A friction clutch in a sewer camera's head is squeezed by a disc spring of 31.5 mm, and this part passes the spring's 650 N on to a ball bearing. It slides on a standing 15.9 mm spindle and fills the 4.3 mm between the spring's rim and the inner ring of a 17 × 26 × 5 bearing, whose inner ring is 19.9 across. A retaining ring, 23 bore and 2 thick, turns against the bearing's outer ring and must not be touched, and the room round it all is 36 mm wide. It is dry inside; we need 200 a year.

The spring pushes at its rim, 31.5 mm across, but the bearing may be pressed only on its inner ring. So the part is a flange with a neck, turned from stainless 303 with a 16 mm bore.

The neck is 19.8 across, just inside the inner ring's edge, and passes through the turning retainer with 1.6 mm to spare all round. The flange is as thick as the room allows: 4.3 less 2 for the retainer and 0.4 of air leaves 1.9 mm.

That is enough. The rim load has a 5.85 mm lever to the neck, and 6 × 650 × 5.85 / (π × 19.8 × 1.9²) gives about 100 MPa, even if the flange gets no help from being a closed ring.

The bore is chamfered by 0.4 at the neck's end.

The model, in CadQuery:

```python
"""Spring seat. Stands on the roll bearing's inner ring, and backs the rim of the disc spring"""

import cadquery as cq

SIDES = (-1, 1)  # along the spindle: the clutch wheel's far side, and the side toward the spring
DISC_SPRING = {"roll": (31.5, 16.3, 0.8, 1.85), "swing": (22.5, 11.2, 0.6, 1.4)}  # DIN 2093 C: outside, bore, thickness, free height
LEAD_IN = 0.4
FORK_REAR = 73
RETAINER_T = 2
NECK_SPIGOT = 2
SPINDLE_D = 17
ROLL_SEAT_D = 16
ROLL_Y = 61
ROLL_WHEEL_W = 6
SLIP_PLATE_T = 1.5
ROLL_SPRING_FITTED = 1.2
ROLL_SEAT_GAP = 0.4


def turn(*profile):
    """Revolves a profile of (diameter, z) about z."""
    return (
        cq.Workplane("XZ")
        .polyline([(d / 2, z) for d, z in profile])
        .close()
        .revolve(360, (0, 0), (0, 1))
    )


ROLL_PLATE_Y = [ROLL_Y + s * (ROLL_WHEEL_W + SLIP_PLATE_T) / 2 for s in SIDES]
ROLL_SPRING_Y = ROLL_PLATE_Y[1] + SLIP_PLATE_T / 2
SPRING_SEAT_L = FORK_REAR - NECK_SPIGOT - ROLL_SPRING_Y - ROLL_SPRING_FITTED

d, neck, flange = DISC_SPRING["roll"][0], SPINDLE_D + 2.8, SPRING_SEAT_L - RETAINER_T - ROLL_SEAT_GAP

result = turn(
    (ROLL_SEAT_D, 0),
    (d, 0),
    (d, flange),
    (neck, flange),
    (neck, SPRING_SEAT_L),
    (ROLL_SEAT_D + 2 * LEAD_IN, SPRING_SEAT_L),
    (ROLL_SEAT_D, SPRING_SEAT_L - LEAD_IN),
)
```
